- The middle piece of a cardan joint at the end of a positioning stage's leg. It links a pin in the leg's fork to a pin in a plate.
- Datum: the fork pin's axis. The plate pin lies square to it, 6 mm further toward the plate.
- Both pins are hardened, 4 mm in diameter, and pass right through.
- Each pin carries two needle cages, 7 mm outside and 7 mm long, set as far apart as they will go.
- The fork's cheeks are 21.06 mm apart, the plate's slot is 17.06 mm wide; both guide the block endways. Caps clamp both ends of each pin, and can be pushed in along it against the block before they are tightened.
- It swings up to 26° on the fork pin and 34° on the plate pin while the stage moves along or about one axis at a time, and to at least 29° and 43° when travels combine, with no play that can be felt.
- Load: 95 N in steady use, 250 N when a leg meets its end stop, push or pull.
- Greased, indoors. 1,800 a year.

Needle cages 7 mm across leave no room for separate outer races between pins only 6 mm apart, so the needles roll straight on the block. That calls for bearing steel: 100Cr6, milled with grinding stock, hardened to 60 HRC, then ground in its four raceways and on its thrust faces. The outside is nickel plated against rust.

The block is 21 mm long on one pin and 17 mm on the other, which leaves 0.06 mm endways in each gap; the caps are pushed in to take that up. It touches its neighbours only on 9 mm bosses, 0.5 mm high, so there is little to grind and little to rub. Each raceway is 7 mm deep from its end. Between them the bore narrows to 4.4 mm, which clears the pin and keeps metal where the bores cross. Even so only about 0.7 mm remains there, the thinnest place in the block. Round each pin the back is a barrel of 5 mm radius, 1.5 mm outside the raceway.

The model, in FreeCAD:

```python
"""Joint block."""

import FreeCAD as App
import Part
from FreeCAD import Vector
from math import acos, atan2, cos, hypot, sin

PIN_OFFSET = 6  # between the two pins of a cardan joint
BLOCK_X, BLOCK_Y, BLOCK_R, BLOCK_SHOULDER, BOSS_D, BOSS_H = 21, 17, 5, 0.5, 9, 0.5  # x: along the fork's pin
NEEDLE_D = 7
NEEDLE_L = 7
PIN_WAY = 4.4
SEAM = 0.3
X = Vector(1, 0, 0)
Y = Vector(0, 1, 0)
Z = Vector(0, 0, 1)


def bore(d, depth, mouth, inward):
    return Part.makeCylinder(d / 2, depth, mouth, inward)


def lead_in(d, size, mouth, inward):
    """A chamfer at the mouth of a bore."""
    return Part.makeCone(d / 2 + size, d / 2 - size, 2 * size, mouth, inward)


def block_roof(width):
    """A slope of the block: where it leaves the barrel, and its shoulder."""
    corner = (width / 2 - BOSS_H, -BLOCK_SHOULDER)
    angle = atan2(corner[1], corner[0]) + acos(BLOCK_R / hypot(*corner))
    return (BLOCK_R * cos(angle), BLOCK_R * sin(angle)), corner


def block_profile(width, pin, across, up):
    """Seen along one pin, which is the origin; the other pin lies PIN_OFFSET below."""
    ((x, y), corner), foot = block_roof(width), -PIN_OFFSET - BLOCK_R
    outline = [(-x, y), (-corner[0], corner[1]), (-corner[0], foot), (corner[0], foot), corner, (x, y)]
    points = [pin + across * u + up * v for u, v in outline]
    barrel = Part.Arc(points[-1], pin + up * BLOCK_R, points[0]).toShape()
    return Part.Face(Part.Wire(Part.makePolygon(points).Edges + [barrel]))


FORK_PIN, PLATE_PIN = Vector(0, 0, 0), Vector(0, 0, -PIN_OFFSET)

upper = block_profile(BLOCK_Y, FORK_PIN, Y, Z)
lower = block_profile(BLOCK_X, PLATE_PIN, X, Z * -1)
block = upper.translated(X * (-BLOCK_X / 2)).extrude(X * BLOCK_X)
block = block.common(lower.translated(Y * (-BLOCK_Y / 2)).extrude(Y * BLOCK_Y))

bosses, bores, lead_ins = [], [], []
for pin, axis, length in ((FORK_PIN, X, BLOCK_X), (PLATE_PIN, Y, BLOCK_Y)):
    bores.append(bore(PIN_WAY, length, pin - axis * (length / 2), axis))
    for side in (1, -1):
        mouth, inward = pin + axis * (side * length / 2), axis * -side
        bosses.append(Part.makeCylinder(BOSS_D / 2, BOSS_H, mouth, inward))
        bores.append(bore(NEEDLE_D, NEEDLE_L, mouth, inward))
        lead_ins.append(lead_in(NEEDLE_D, SEAM, mouth, inward))

block = block.multiFuse(bosses).removeSplitter()
for tool in bores + lead_ins:
    block = block.cut(tool)

result = block.removeSplitter()
Part.show(result)
```
